The front of a robot's hollow wrist has to be closed round its turning tool flange, and the same piece must clamp the flange bearing. The bearing's outer ring is 86 mm across and stands 0.8 mm proud of the housing, where a rubber gasket lies; a shaft seal of 75 × 82 × 4 mm needs a seat. The housing offers eight M3 threads at a radius of 46.5 mm, every 40° from −140° to 140°. On the side without a thread, at 180°, a gear-shaft bore of 25 mm opens 41 mm off the axis and must be covered too. The screws pull with 16 kN together, the torch's mount turns 16 mm ahead of the bearing, and spatter and dust are about. Yearly number: 100.

One flat ring can do all of this. It is laser-cut from 6 mm S235 and then milled in the middle. With screw heads of 3 mm it takes 9 of the 16 mm in front.

The 82 mm bore seats the seal over its full 4 mm. It also leaves a 2 mm rim on the bearing's ring, about 528 mm². The gasket takes some 1.5 of the 16 kN, so the rim clamps with 14,500 / 528 = 27 MPa, metal to metal, and the rubber can't slacken it.

The outside is 100 mm across, which leaves 1.8 mm beyond the screw holes. The gear-shaft bore reaches out to 53.5 mm, so a lobe on that side goes to 55.5 and gives the gasket a land there. Eight holes of 3.4 mm take the screws. The steel is blackened, since paint would spoil the clamping face.

The model, in FreeCAD:

```python
"""J6 cap."""

import math
import FreeCAD as App
import Part
from FreeCAD import Vector

CLEAR = {3: 3.4, 4: 4.5, 5: 5.5, 6: 6.6, 8: 9, 10: 11, 12: 13.5, 16: 17.5}
LEAD_IN = 0.5


def polar(radius, angle):
    return (radius * math.cos(math.radians(angle)), radius * math.sin(math.radians(angle)))


def both_sides(half):
    """An outline from its upper half, mirrored about the first axis."""
    return half + [(u, -v) for u, v in reversed(half) if v]


WRIST_SEAL = (75, 82, 4)
J6_LOBE, J6_RING_R = both_sides([(-55.5, 20), (-30, 38)]), 50
J6_CAP_SCREWS = [polar(46.5, a) for a in range(-140, 141, 40)]
J6_CAP_T = 6

corners = [Vector(u, v, 0) for u, v in J6_LOBE]
lobe = Part.Face(Part.makePolygon(corners + corners[:1])).extrude(Vector(0, 0, J6_CAP_T))
lobe = lobe.makeFillet(3, [e for e in lobe.Edges if e.BoundBox.ZLength > J6_CAP_T / 2])

cap = Part.makeCylinder(J6_RING_R, J6_CAP_T).fuse(lobe).removeSplitter()

seat_r = WRIST_SEAL[1] / 2
cuts = [
    Part.makeCylinder(seat_r, J6_CAP_T + 2, Vector(0, 0, -1)),
    Part.makeCone(seat_r, seat_r + LEAD_IN, LEAD_IN, Vector(0, 0, J6_CAP_T - LEAD_IN)),
]
for u, v in J6_CAP_SCREWS:
    cuts.append(Part.makeCylinder(CLEAR[3] / 2, J6_CAP_T + 2, Vector(u, v, -1)))

for room in cuts:
    cap = cap.cut(room)

result = cap.removeSplitter()
Part.show(result)
```
